Front half of a twelve-channel pipette's head. x runs up from the lower face, y along the row; z = 0 is the joint with the back half. Sizes in mm.
- Twelve cylinders 9 apart, y −49.5 to 49.5: barrel Ø5.45, cup Ø6.6 at x15–23.2, loose ring above to x24.5, its two arms (2.6 wide) within z±4.2 down to x13.5. Each is pushed up with as much as 8.3 N.
- Piston bar 113.4×9.1, sweeping x27–53.5 on Ø3×32 pins at y±54 from x25.2. Its Ø3 pistons run down into the cylinders, and their upper ends rise to x55.2.
- Spring washer Ø9 bearing down at x57.6 with 28 N. The bar's Ø4 rod passes through it, with a Ø7 clip below that rises to x57.2.
- Swivel tube, held without play: groove Ø10 at x60.3–62.6 with 3 wide keys, Ø12 above.
- Ejector: rods Ø2 at y±9; collar Ø19 sliding within x70–95.4, always open at x79–86.9 but for posts within y±3.5, its legs at y±7–11 reaching x54.7; stripper 108.6×9 rising to x7.5.
- Back half's 2.2×8 screws, heads 3.6 behind the joint: (62.5, ±18), (11.5, ±55), (83, ±8.5).
- At most 127.8 wide; ethanol wipes; 5,000 a year.

Splitting the head along the row lets each cylinder, pin and tube lie in half-round seats, and the second half traps them. The half then moulds in PC-ABS with a straight pull and no slides.

Cross ribs carry the loads. The cups stand on one that ends at x 14.97. Another begins at x 24.54, just above the loose rings, and shares the 12 x 8.3 = 100 N of a row of tips with the back half. A third supports the spring washer.

The tube is gripped in its groove and again at x 84.4, about 24 mm higher, so it cannot rock; a keyway stops it turning. The guide pins need no fixing, as they lie in closed pockets.

Walls are 1.8 mm and the width is 118 mm. The screws reach 4.4 mm into pilots 5 mm deep, and two bosses carry 0.8 mm spigots that align the halves.

CAD program (FreeCAD, mm):

```python
"""Head front."""

import math
import FreeCAD as App
import Part
from FreeCAD import Vector

DRAFT, SHUT_OFF = 0.6, 2.2  # the second where the mould's halves meet in an opening
CHANNELS, PITCH = 12, 9
ROW = [PITCH * (i - (CHANNELS - 1) / 2) for i in range(CHANNELS)]
CONE_D = 4.75
CONE_TAPER = 0.07
CONE_L = 10
BARREL_D = CONE_D + CONE_TAPER * CONE_L
PISTON_D = 3
BLOW_OUT = 2.5
CUP_X = 15
CUP_TOP = 23.2
CUP_D = 6.6
COVER_T = 1
COVER_PLAY = 0.3
ARM_Y = 1.3
ARM_Z = 4.2
COVER_X = CUP_TOP + COVER_PLAY
BAR_X = 29.5
OVERRUN = 0.4  # room for the bar beyond each end of its stroke
GUIDE_X = 25.2
GUIDE_Y = 54
GUIDE_D = 3
GUIDE_L = 32
ROD_CLIP = (3.2, 7, 0.6)
HEAD_L, HEAD_Y, HEAD_Z, HEAD_WALL = 70, 59, 7, 1.8
SHOULDER_X, SHOULDER_Y = 57, 55
NECK_R, NECK_BORE_R, BAND_X, BAND_R, NECK_END = 11.75, 9.75, 89, 11.35, 95.4
STRIPPER_Y = 54.3
STRIPPER_Z = 4.5
PUSH_D = 2
COLLAR_POST = 3.5
RETURN_SEAT = 57.6
HEAD_SCREWS = [(62.5, 18), (62.5, -18), (11.5, 55), (11.5, -55), (83, 8.5), (83, -8.5)]
BOSS_D = 4.6
PILOT_D = 1.75
REGISTER = 0.8
TUBE_X = 58.8
TUBE_R = 6
TUBE_WAIST_R = 5
GROOVE_X = 60.3
GROOVE_L = 2.3
NECK_SEAT = 84.4
FLAT_Y = 6
FACE_Z = 12.5


def prism(points, half):
    """A profile of (x, z) points, extruded to both sides of the XZ plane."""
    corners = [Vector(x, -half, z) for x, z in points]
    return Part.Face(Part.makePolygon(corners + corners[:1])).extrude(Vector(0, 2 * half, 0))


def ring(start, end, d):
    return Part.makeCylinder(d / 2, end - start, Vector(start, 0, 0), Vector(1, 0, 0))


def rib(x0, x1, y0, y1, z0=0, z1=FACE_Z):
    """A block that has its size at z0 and widens toward z1."""
    grow = abs(z1 - z0) * math.tan(math.radians(DRAFT))
    y0, y1 = sorted((y0, y1))
    wires = []
    for z, g in sorted(((z0, 0), (z1, grow))):
        corners = [
            Vector(x0 - g, y0 - g, z),
            Vector(x1 + g, y0 - g, z),
            Vector(x1 + g, y1 + g, z),
            Vector(x0 - g, y1 + g, z),
        ]
        wires.append(Part.makePolygon(corners + corners[:1]))
    return Part.makeLoft(wires, True, True)


def post(centre, d, z0, z1):
    """A boss or cored hole that has its size at z0 and widens toward z1."""
    wide = d / 2 + abs(z1 - z0) * math.tan(math.radians(DRAFT))
    return Part.makeCone(d / 2, wide, abs(z1 - z0), Vector(*centre, z0), Vector(0, 0, z1 - z0))


def copies(shape, ys):
    return [shape.translated(Vector(0, y, 0)) for y in ys]


def arc(start, end, radius):
    """The short arc across the X axis that bulges to the right of the way from start to end."""
    chord = end - start
    sagitta = radius - math.sqrt(radius**2 - chord.Length**2 / 4)
    outward = chord.cross(Vector(1, 0, 0)).normalize()
    return Part.Arc(start, (start + end) * 0.5 + outward * sagitta, end).toShape()


def section(x, side, radii):
    """A symmetric wire at x, from the (y, z) points of one side.

    The radii follow the points, 0 for a straight line; the last one spans the top.
    """
    points = [Vector(x, y, z) for y, z in side] + [Vector(x, -y, z) for y, z in reversed(side)]
    radii = radii + radii[-2::-1] + [0]
    edges = []
    for a, b, r in zip(points, points[1:] + points[:1], radii):
        edges.append(arc(a, b, r) if r else Part.makeLine(a, b))
    return Part.Wire(edges)


def head_form(inset):
    """Half of the flat case with its rising spine; with an inset, the room inside."""
    top = HEAD_Z - inset
    wires = []
    for x, half in ((-1, HEAD_Y), (SHOULDER_X, HEAD_Y), (HEAD_L + 0.5, SHOULDER_Y)):
        y = half - inset
        side, corner = (y - 0.25, top - 2.8 + inset / 2), (y - 1.8 + inset / 2, top - 1.2)
        run, drop = corner[0] - (half - 11), top - corner[1]
        shoulder_r = (run**2 + drop**2) / (2 * drop)  # runs level into the flat top
        wires.append(section(x, [(y, 0), side, corner, (half - 11, top)], [0, 2 - inset / 2, shoulder_r, 0]))
    case = Part.makeLoft(wires, True, True)
    end = [(inset, 0), (inset + 0.25, HEAD_Z - 0.5), (inset + 1.2, HEAD_Z + 0.5)]  # draft, and the broken edge
    case = case.common(prism(end + [(HEAD_L - x, z) for x, z in reversed(end)], HEAD_Y + 1))
    # x, half width at the face, height of the strip's edge and of its crown
    spine = [(2.5, 6.6, 6.85, 6.9), (4, 6.6, 7.5, 8.1), (HEAD_L, 9.55, 10.8, 11.9), (BAND_X, 9.55, 10.8, 11.9)]
    wires = []
    for x, base, edge, crown in spine[1:3] if inset else spine:
        r, foot, strip = NECK_R - inset, (base - inset, top - 0.2), (FLAT_Y - inset * 0.8, edge - inset)
        rise = crown - edge
        crown_r = (strip[0] ** 2 + rise**2) / (2 * rise)
        wires.append(section(x, [(r, 0), foot, strip], [r, 0, crown_r]))
    return case.fuse(Part.makeLoft(wires, True, True)).removeSplitter()


def stripper_outline(grow):
    y, z, knee = STRIPPER_Y + grow, STRIPPER_Z + grow, ROW[-1] + 1
    half = [(knee, -z), (y, 1.1 - z), (y, z - 1.1), (knee, z)]
    return half + [(-a, -b) for a, b in half]


# neck and outer form
neck = ring(BAND_X - 1, NECK_END, 2 * BAND_R)
neck = neck.makeChamfer(0.3, [e for e in neck.Edges if e.BoundBox.XMin > NECK_END - 0.1])
neck_tip = NECK_END - 0.02
slope = FACE_Z * math.tan(math.radians(SHUT_OFF))
neck = neck.common(prism([(BAND_X - 2, 0), (neck_tip, 0), (neck_tip - slope, FACE_Z), (BAND_X - 2, FACE_Z)], FACE_Z))
skin = neck.fuse(head_form(0)).removeSplitter()

cover_top, rods, guides = COVER_X + COVER_T, (-PITCH, PITCH), (-GUIDE_Y, GUIDE_Y)

# ribs and bosses
room = head_form(HEAD_WALL).fuse(ring(HEAD_L - 1, NECK_END + 1, 2 * NECK_BORE_R)).removeSplitter()
for x0, x1 in ((8, 9.2), (CUP_X - 1.4, CUP_X - 0.03), (cover_top + 0.04, BAR_X - BLOW_OUT - OVERRUN)):
    room = room.cut(rib(x0, x1, -HEAD_Y, HEAD_Y))  # the cups stand on the second, and the cover rings bear on the third
room = room.cut(rib(CUP_TOP - 2, CUP_TOP - 0.8, -HEAD_Y, HEAD_Y, 2))  # cradles the cups
room = room.cut(rib(RETURN_SEAT - 1.7, RETURN_SEAT - 0.04, -HEAD_Y, HEAD_Y))
room = room.cut(rib(GROOVE_X + 0.06, GROOVE_X + GROOVE_L - 0.2, -13, 13))  # the tube's lower seat
for s in (1, -1):
    room = room.cut(rib(NECK_SEAT, NECK_SEAT + 1.8, s * (COLLAR_POST + 0.5), s * 13))  # and its upper one
    room = room.cut(rib(RETURN_SEAT - 1, GUIDE_X + GUIDE_L + 1.1, s * (GUIDE_Y - 2.6), s * HEAD_Y))
    room = room.cut(rib(8.5, CUP_X - 0.7, s * 52.9, s * HEAD_Y))
room = room.cut([post(at, BOSS_D, 0, FACE_Z) for at in HEAD_SCREWS[:2] + HEAD_SCREWS[4:]])
room = room.removeSplitter()

head = skin.cut(room)
outline = [Vector(-1, y - 0.02 * z * (1 if y > 0 else -1), z) for y, z in stripper_outline(0.25)]
head = head.cut(Part.Face(Part.makePolygon(outline + outline[:1])).extrude(Vector(3.5, 0, 0)))
slot = Part.makeBox(3.5, 1.5, HEAD_Z - HEAD_WALL - 0.05, Vector(-1, -0.75, 0))
head = head.cut(copies(slot, [y + PITCH / 2 for y in ROW[:-1]]))
head = head.cut(copies(ring(7.6, CUP_X + 0.5, BARREL_D + 0.15), ROW))
head = head.cut(copies(ring(CUP_TOP - 3, CUP_TOP, CUP_D + 0.2), ROW))
head = head.cut(copies(rib(CUP_X - 1.7, CUP_TOP, -ARM_Y - 0.2, ARM_Y + 0.2, ARM_Z + 0.25, -1), ROW))  # ways for the cover rings' arms
lead_in = [(CUP_X - 0.55, 0), (cover_top + 0.55, 0), (cover_top - 0.1, 1.2), (CUP_X + 0.1, 1.2)]
head = head.cut(prism(lead_in, ROW[-1] + CUP_D / 2 - 0.5))
head = head.cut(copies(ring(COVER_X, BAR_X, PISTON_D + 1), ROW))
head = head.cut(copies(ring(GUIDE_X, GUIDE_X + GUIDE_L + 0.15, GUIDE_D), guides))
head = head.cut(ring(RETURN_SEAT - 2, TUBE_X, ROD_CLIP[1] + 0.5))
head = head.cut(copies(ring(7, BAR_X, PUSH_D + 0.25), rods))
head = head.cut(ring(GROOVE_X - 1, GROOVE_X + 3, 2 * TUBE_WAIST_R))
head = head.cut(rib(GROOVE_X - 1, GROOVE_X + 3, -1.55, 1.55, TUBE_R + 0.2, -1))  # keyway
head = head.cut(ring(HEAD_L, NECK_END, 2 * TUBE_R))
head = head.cut([rib(RETURN_SEAT - 2, GROOVE_X + 3, s * 7.05, s * 11.6, 3.65, -1) for s in (1, -1)])  # ways for the collar's feet
head = head.removeSplitter()

# Screw holes. The first two bosses of the front register in the back.
head = head.fuse([post(at, BOSS_D - 0.05, -REGISTER, 0.5) for at in HEAD_SCREWS[:2]]).removeSplitter()
head = head.cut([post(at, PILOT_D - 0.05, 5, -1) for at in HEAD_SCREWS])

result = head.removeSplitter()
Part.show(result)
```
